A model submarine needs extra lift high up in its flooded stern, so that it floats well clear when its tank is empty. Design the float that goes over the stern tube. Datum: the tube's axis at the aft face of another foam block; y aft, z up.
- It must displace at least 30 ml and weigh next to nothing.
- Stern tube: 8 mm outside, on the axis.
- The foam block ahead, at y 0, has a flat aft face.
- The shell above narrows aft. At 12.5 mm to either side of the middle its inside stays above a line from z 38 at y 0 to z 27 at y 50.
- Steering rods run alongside, more than 20 mm from the middle.
- It is under water for hours, down to 3 m, and must not soak.
- 1,000 a year.

Lift without weight that doesn't soak up water means closed-cell foam. Cut from 25 mm sheet by laser, it needs no tool, and the sheet's thickness is the float's width. That keeps it 12.5 mm to each side, clear of the rods.

The shape follows the room: flat below, where it stands on the tube 4 mm above the axis, and sloping above. The top falls from z 37 to z 25 over 50 mm, which leaves at least 1 mm under the shell. The side view has 50 x (33 + 21)/2 = 1,350 mm², so the block displaces 34 ml against the 30 asked for.

The square front end is glued to the foam block and the underside to the tube. The two joints hold it down, since in water it always pulls upwards, with only about 0.3 N. How much the foam shrinks at 3 m is to be tested with the sheet chosen.

The part in build123d (millimetres):

```python
"""Tail float. More foam, which stands on the stern tube and adds to the reserve buoyancy."""

from build123d import *

GLUE = 0.05  # bond line
BRASS_TUBE_D = 8
FLOAT_T = 25
TAIL_FLOAT, TAIL_FLOAT_TOP = 50, (37, 25)


def tail_float_outline():
    """x aft from the foam block ahead, y up from the tube's axis. The width, along z, runs to port from the starboard face, 12.5 off the middle."""
    bottom = BRASS_TUBE_D / 2 + GLUE
    with BuildSketch() as outline:
        Polygon((0, bottom), (TAIL_FLOAT, bottom), (TAIL_FLOAT, TAIL_FLOAT_TOP[1]), (0, TAIL_FLOAT_TOP[0]), align=None)
    return outline.sketch


with BuildPart() as foam:
    extrude(tail_float_outline(), amount=FLOAT_T)

result = foam.part
```
